This arm holds a pair of powered shears out to the tomatoes, and dips them into a crate. It turns about a level tilt axis, which is the datum.

- Near end: a flat bracket face 45 mm from the axis. M5 screws come through it at ±11 mm across.
- Far end: the shears' flat back, 260 mm from the axis, with M4 threads at ±11 mm across. It is closed, so its screws have to come from the arm's side.
- Both pairs of screws lie level with the tilt axis.
- Load: shears about 0.8 kg, centred 70 mm beyond the far face, and fruit of 0.3 kg, 170 mm beyond it.
- The tilt motor gives 9 N m, so weight counts.
- Humid air, plant sap, bare hands nearby. 40 a year.

At the near end the load comes to about 3.4 N m. That is small, so weight and access to the screws decide the shape.

I mill the arm from 6061-T6 plate as an open trough: 215 long, 44 wide, 24 high, with 3 mm walls and floor. It weighs 0.22 kg, where a solid bar would weigh 0.61. The stress is highest where the trough begins at the near end, and is only about 4 MPa there.

The near end stays solid for 20 mm and takes M5 threads 16 deep. The far end is 12 thick. The shears' screws go in from the trough, through this wall, so their heads lie inside and the shears come off without touching the tilt.

One pocket, with 4.2 mm corners for an ordinary cutter, does nearly all the work; the drain is drilled in the same clamping, and the holes at the ends are drilled in a jig. Tumbling breaks the edges for bare hands, and anodising resists the sap.

The trough opens upward. Without a drain, water and sap could stand in it up to 21 mm deep, round the shears' screws, and run out over the fruit when the arm dips. So a 6 mm hole goes through the floor, midway between the walls and 243 mm from the tilt axis. That is close to the far wall, where the trough is lowest when the arm dips, and clear of the screws' heads.

CAD program (CadQuery, mm):

```python
"""Picking arm."""

import cadquery as cq

CLEAR = {3: 3.4, 4: 4.5, 5: 5.5, 6: 6.6, 8: 9, 10: 11}


class SHEAR:
    mount = (11, 10)


class TILT:
    front = 45


class PROBE:
    long, w, t = 260, 44, 24
    wall, screws = 3, 11
    ends, corner = (20, 12), 4.2


p = PROBE
floor = p.wall - p.t / 2

arm = (
    cq.Workplane("XY", origin=(TILT.front, 0, 0))
    .box(p.long - TILT.front, p.w, p.t, centered=(False, True, True))
    .edges("|Z")
    .fillet(1)
)

picking_arm_pocket = (
    cq.Workplane("XY", origin=(TILT.front + p.ends[0], 0, floor))
    .box(p.long - TILT.front - sum(p.ends), p.w - 2 * p.wall, p.t - p.wall, centered=(False, True, False))
    .edges("|Z")
    .fillet(p.corner)
)

# drains the trough at the end that dips
drain = cq.Workplane("XY", origin=(p.long - p.ends[1] - 5, 0, -p.t / 2)).circle(6 / 2).extrude(p.wall)

screw_holes = (
    cq.Workplane("YZ", origin=(TILT.front, 0, 0))
    .pushPoints([(-p.screws, 0), (p.screws, 0)])
    .circle(5 / 2)
    .extrude(16)
)

mount_holes = (
    cq.Workplane("YZ", origin=(p.long - p.ends[1], 0, 0))
    .pushPoints([(-SHEAR.mount[0], 0), (SHEAR.mount[0], 0)])
    .circle(CLEAR[4] / 2)
    .extrude(p.ends[1])
)

result = arm.cut(picking_arm_pocket).cut(drain).cut(screw_holes).cut(mount_holes)
```
